A rover carries two battery packs on its sheet floor, and each needs one holder that stops it moving in every direction. Origin: the middle of the pack's footprint, on the floor.

- Pack: 46 mm along x, 115 mm along y, 43 mm high, 0.72 kg, in soft shrink film.
- A foam pad, 4 mm thick, lies on top of the pack and is to be squeezed by 1.3 mm.
- Floor: M4 clearance holes at x = ±36 mm, y = 0. Screws come from below, and there is no room for a spanner above.
- Load: 35 N in any direction, from a jolt of 5 g.
- The pack's leads leave at its ends and must stay free. At each end, a plug 7 mm across stands out 12 mm from the pack, centred at x = 11 mm, 32 mm above the floor.
- Quantity: 4 a year.

One strip over the pack can hold it down and sideways, but the pack could still slide out lengthwise. So the blank is a cross: a 30 mm band with two legs and feet, and a 10 mm strip whose ends bend down over the pack's ends. These tabs overlap the pack by about 12 mm and leave the rest of its ends open for the leads. The lead's plug sets their width: it begins at x = 7.5 mm, so a 16 mm tab, which reaches x = 8 mm, would collide with it by 0.5 mm. At 10 mm, a tab leaves 2.5 mm beside the plug. The legs guide the pack over only 30 mm of its length, so its 0.5 mm of play lets it twist and brings the plug up to 2 mm nearer; 0.5 mm then remains. A 12 mm tab, with 1.5 mm beside the plug, would be hit.

It is bent from 1.52 mm 5052-H32, which folds without cracking. The worst spot is a tab's root: 35 N at 14.5 mm on 3.85 mm³ gives 132 MPa, below the sheet's yield strength of about 190 MPa.

Inside, there is 0.5 mm of play on every side, and the height is 45.7 mm, which squeezes the foam by 1.3 mm. Each foot has a 5.4 mm hole for a self-clinching M4 nut, so the screws can be driven from below with nothing held above.

CAD program (FreeCAD, mm):

```python
"""Battery strap."""

import FreeCAD as App
import Part
from FreeCAD import Vector

SHEET_T = 1.52
BATTERY = (46, 115, 43)
STRAP_W, STRAP_FOOT, STRAP_SCREW, STRAP_PLAY, STRAP_TAB, PAD_T, PAD_SQUEEZE = 30, 43, 36, 0.5, (10, 16), 4, 1.3  # the tab's width clears the plug on the pack's lead
CLINCH_HOLE = 5.4
STRAP_HALF, STRAP_REACH, STRAP_H = BATTERY[0] / 2 + STRAP_PLAY, BATTERY[1] / 2 + STRAP_PLAY, BATTERY[2] + PAD_T - PAD_SQUEEZE  # inside


def symmetric(half):
    """The closed outline of a half profile and its mirror image."""
    points = half + [(-u, z) for u, z in reversed(half)]
    return points + points[:1]


def bend(solid, corners, radius):
    """Round the edges centred on the corners, on both sides of the middle."""
    edges = []
    for e in solid.Edges:
        c = e.CenterOfMass
        c = Vector(abs(c.x), abs(c.y), c.z)
        if any(c.distanceToPoint(corner) < 1e-3 for corner in corners):
            edges.append(e)
    return solid.makeFillet(radius, edges)


out, top = STRAP_HALF + SHEET_T, STRAP_H + SHEET_T

section = symmetric([(STRAP_HALF, STRAP_H), (STRAP_HALF, 0), (STRAP_FOOT, 0), (STRAP_FOOT, SHEET_T), (out, SHEET_T), (out, top)])
wire = Part.makePolygon([Vector(x, -STRAP_W / 2, z) for x, z in section])
strap = Part.Face(wire).extrude(Vector(0, STRAP_W, 0))
strap = bend(strap, [Vector(STRAP_HALF, 0, STRAP_H), Vector(out, 0, SHEET_T)], SHEET_T)
strap = bend(strap, [Vector(STRAP_HALF, 0, 0), Vector(out, 0, top)], 2 * SHEET_T)

section = symmetric([(STRAP_REACH, STRAP_H), (STRAP_REACH, top - STRAP_TAB[1]), (STRAP_REACH + SHEET_T, top - STRAP_TAB[1]), (STRAP_REACH + SHEET_T, top)])
wire = Part.makePolygon([Vector(-STRAP_TAB[0] / 2, y, z) for y, z in section])
tabs = Part.Face(wire).extrude(Vector(STRAP_TAB[0], 0, 0))
tabs = bend(tabs, [Vector(0, STRAP_REACH, STRAP_H)], SHEET_T)
tabs = bend(tabs, [Vector(0, STRAP_REACH + SHEET_T, top)], 2 * SHEET_T)
strap = strap.fuse(tabs).removeSplitter()

for x in (-STRAP_SCREW, STRAP_SCREW):
    strap = strap.cut(Part.makeCylinder(CLINCH_HOLE / 2, SHEET_T + 2, Vector(x, 0, -1)))

result = strap
Part.show(result)
```
